Top plate for the lifting deck of a warehouse carrier. Origin: the deck's centre. It moves up and down in a cover opening of 1,156 x 846 mm with 9 mm corners. A 3 mm rubber mat covers the top and must lie flat. It is bonded between y = ±276 only; its margins lie on removable tape and fold back from the screws and lifting eyes. Beneath are welded ribs at x = ±200 and y = ±276, a skirt round the edge, and four steel pads. Screws go down into the pads from above, with their heads resting on the pads' tops: four M8 button heads, 14 x 4.4 mm, on a 65 mm circle, at 45° to the axes, round each of (±380, ±330), and one M10, 17.5 x 5.5, at each of (±272, ±330). Lifting eyes with 25 mm collars screw in at (±328, ±330). The load is 14.7 kN, taken as evenly spread. 300 a year.

The screw heads decide the thickness. If the plate has holes large enough for the heads, the screws clamp the pads directly and the heads sink into the plate. The tallest is 5.5 mm, so 6 mm buries them all and the mat lies flat. The holes are 16 mm for the M8 heads, 20 for the M10 and 34 for the eyes.

The eye's ring, not its collar, decides the eye holes. A 26 mm hole would clear the 25 mm collar, but the ring of a DIN 580 M10 eye is 45 mm across and its top stands 45 mm above the pad, so at the plate's top face, 6 mm up, it is already 2 x √(22.5² - 16.5²) = 31 mm wide. It would jam on the edge of such a hole with the collar about 2 mm off the pad, and an eye that isn't seated must not be lifted by. At 34 mm the ring has 1.5 mm to spare on each side, and 12 mm of plate is left to the nearest screw hole.

Strength agrees. The load is 14.7 kN over 1,150 x 840 mm, or 0.015 MPa. On the widest span between the cross ribs, 394 mm, a simply supported strip sees 0.75 x 0.015 x 394² / 6² = 49 MPa, far below the yield of S355. A load on a few small feet would be harsher and needs a test.

The outline leaves 3 mm to the cover all round, with 6 mm corners. Everything is flat, so one laser cut makes it, and it is powder coated with the welded deck.

CAD program (CadQuery, mm):

```python
"""Deck plate."""

import math
import cadquery as cq

DECK_L = 1150
DECK_W = 840
JACK_X = 380
JACK_Y = 330
NUT_PCD = 65
POST_X = 272
EYE_X, EYE_ROOM = 328, 34  # M10 for DIN 580 lifting eyes, whose ring is 31 wide at the plate's top face
DECK_T = 6
APRON_T = 3
HEAD_ROOM = {8: 16, 10: 20}


def circle_of(pcd, count, start=0):
    return [(pcd / 2 * math.cos(a), pcd / 2 * math.sin(a)) for a in (math.radians(start + 360 * k / count) for k in range(count))]


def corners(x, y):
    return [(x, y), (-x, y), (-x, -y), (x, -y)]


def around(middles, pattern):
    return [(x + u, y + v) for x, y in middles for u, v in pattern]


JACKS = corners(JACK_X, JACK_Y)
POSTS = corners(POST_X, JACK_Y)
NUT_HOLES = circle_of(NUT_PCD, 4, 45)


plate = (
    cq.Workplane("XY")
    .box(DECK_L, DECK_W, DECK_T, centered=(True, True, False))
    .edges("|Z")
    .fillet(2 * APRON_T)
    .faces(">Z")
    .workplane(origin=(0, 0, DECK_T))
    .pushPoints(around(JACKS, NUT_HOLES))
    .hole(HEAD_ROOM[8])  # screw heads lie under the mat
    .pushPoints(POSTS)
    .hole(HEAD_ROOM[10])
    .pushPoints(corners(EYE_X, JACK_Y))
    .hole(EYE_ROOM)
)

result = plate
```
